The right side of a laboratory robot's base needs a skin. A console arm and two carrying bars are bolted through it to the steel chassis; it carries none of their load.

Datum: y rearward from the machine's middle, z above the bench, depth inward from the face of the chassis pad behind the console.

- Console: M8 at y 108 and 188, z 84 and 152.
- Bars: 16.9 mm spigots at y -184 and 228, z 78, under 36 mm collars. Their steel sockets, 28 mm across, end at depth 0.
- Power button, 16 mm thread: y 82, z 188. Cable bush for a 20 mm hole: y 45, z 76. M4 earth stud: y -60, z 70.
- Floor: underside z 39.5, M4 from below at y -110, 20, 150, depth 10.5.
- Deck top: z 212.5, foam strip 3 mm high at depth 19.5 to 25.5, squeezed to 2.
- A post's fin stands on the deck at depth 9 to 15, y 230 to 260.
- Adjoining skins end at y -220.5 and 260.

80 a year.

The console and bars clamp straight through to steel, so this sheet only sees pressure between flat faces. 1.5 mm 5052 is enough, laser-cut and bent into a channel 479.5 mm long and 178 mm high. That leaves 0.5 mm at each seam.

The lower hem, 20 mm wide, lies under the floor and takes three M4 screws in 5.5 mm holes. The upper rim is 30 mm wide: it covers the foam strip with 3 mm to spare and squeezes it to 2 mm. The post's fin would foul that rim, so its rear end is notched back to 10 mm from the outer face, which clears the fin by 0.5 mm.

The chassis is welded, so the holes float: 11 mm for the M8 screws and 20 mm for the spigots, which the collars hide. The stud hole is reamed to 4 mm for pressing. Edges that hands meet are broken by 0.3 mm before coating. The earth stud is pressed in before the coat too; its thread and a patch 12 mm across round it on the inside are masked, so that the earth lug meets bare metal.

The model, in FreeCAD:

```python
"""Right cover. x is the machine's y; y runs inward from the outer face, which lies 1.5 outside the chassis pad's; z = 0 is the hem's underside, 38 above the bench."""

import math

import FreeCAD as App
import Part
from FreeCAD import Vector

FLOAT = {4: 5.5, 5: 6.6, 8: 11, 12: 15, 16: 20}  # oversize holes, where welded or folded pieces meet
EDGE_BREAK = 0.3  # on the cut edges of the outer sheets, which hands meet
STUD_HOLE = 4
UP = Vector(0, 0, 1)
FRONT = Vector(0, -1, 0)


def grid(xs, ys):
    return [(x, y) for y in ys for x in xs]


def pair(half, middle=0):
    return middle - half, middle + half


BASE_X = 602
BASE_Z, BASE_TOP = 38, 216
SKIN, SKIN_BEND = 1.5, 3  # cover sheet; outer radius of its bends
SEAM_FRONT, SEAM_REAR, SEAM_GAP = -220, 260, 0.5
SIDE_RIM = 30
HEM = 20
HEM_HOLE = 12
SIDE_SCREW_Y = (-110, 20, 150)
POWER_AT, POWER_D = (82, 188), 16  # y, z
CORD_GRIP_AT = (45, 76)
CORD_GRIP_HOLE = 20
LEG_Y = (-196, 216)
BAR_OFFSET = 12
BAR_Z = 78
WALL_X = 596
WALL_Y = 328
POST_D = 68
PANEL_T = 3
LINER_T = 1.5
FIN_L = 30
ARM_ROOT = (645, 148)
MOUNT_BOLTS = grid(pair(40), (84, 152))
BOND_Y = -60
BOND_Z = 70


def drilled(sheet, points, d, depth, way):
    """Holes from points on the face that looks along way, into the sheet."""
    return sheet.cut([Part.makeCylinder(d / 2, depth, p, -way) for p in points])


def slab(xs, ys, zs):
    return Part.makeBox(abs(xs[1] - xs[0]), abs(ys[1] - ys[0]), abs(zs[1] - zs[0]), Vector(min(xs), min(ys), min(zs)))


def break_edges(sheet, edge):
    """Breaks a sheet's outline and openings on both faces; holes for screws and clinch parts follow, and stay square. With no edge it is as the laser leaves it."""
    if not edge:
        return sheet
    rims = []
    for e in sheet.Edges:
        across = e.Length < SKIN + 0.1  # corners through the sheet's thickness
        bend_line = e.BoundBox.XLength > 1 and e.CenterOfMass.y < SKIN_BEND + 0.1
        if not across and not bend_line:
            rims.append(e)
    return sheet.makeChamfer(edge, rims)


def cover_section(rim, x):
    """Section of the folded sheet, in the plane at x."""
    height = BASE_TOP - BASE_Z

    def side_of_sheet(inset):
        c = SKIN_BEND
        m = c - (SKIN_BEND - inset) * math.sqrt(0.5)  # middle of the bend
        p = [Vector(x, y, z) for y, z in [
            (rim, height - inset), (c, height - inset), (m, height - m), (inset, height - c),
            (inset, c), (m, m), (c, inset), (HEM, inset)]]
        edges = [
            Part.LineSegment(p[0], p[1]).toShape(),
            Part.Arc(p[1], p[2], p[3]).toShape(),
            Part.LineSegment(p[3], p[4]).toShape(),
            Part.Arc(p[4], p[5], p[6]).toShape(),
            Part.LineSegment(p[6], p[7]).toShape(),
        ]
        return edges, p[0], p[7]

    outside, rim_out, hem_out = side_of_sheet(0)
    inside, rim_in, hem_in = side_of_sheet(SKIN)
    edges = outside + [Part.LineSegment(hem_out, hem_in).toShape()]
    edges += inside[::-1] + [Part.LineSegment(rim_in, rim_out).toShape()]
    return Part.Face(Part.Wire(edges))


def side_cover(side, edge, holes=()):
    """x runs along side * y of the machine; holes: (y, z, diameter)."""
    ends, height = (SEAM_FRONT, SEAM_REAR - SEAM_GAP), BASE_TOP - BASE_Z
    fin = WALL_Y - POST_D - FIN_L - 1
    cover = cover_section(SIDE_RIM, side * ends[0]).extrude(Vector(side * (ends[1] - ends[0]), 0, 0))
    cover = cover.cut(slab((side * fin, side * SEAM_REAR), (BASE_X - WALL_X + PANEL_T + LINER_T - 0.5, SIDE_RIM), pair(SKIN, height)))  # notch for the rear post's fin
    cover = break_edges(cover, edge)
    cover = drilled(cover, [Vector(side * y, HEM_HOLE, SKIN) for y in SIDE_SCREW_Y], FLOAT[4], SKIN, UP)
    for y, z, d in [(y + BAR_OFFSET, BAR_Z, FLOAT[16]) for y in LEG_Y] + [(BOND_Y, BOND_Z, STUD_HOLE), *holes]:
        cover = drilled(cover, [Vector(side * y, 0, z - BASE_Z)], d, SKIN, FRONT)
    return cover


edge = EDGE_BREAK

bolts = [(ARM_ROOT[1] + y, z, FLOAT[8]) for y, z in MOUNT_BOLTS]

result = side_cover(1, edge, bolts + [(*POWER_AT, POWER_D + 0.3), (*CORD_GRIP_AT, CORD_GRIP_HOLE)])
Part.show(result)
```
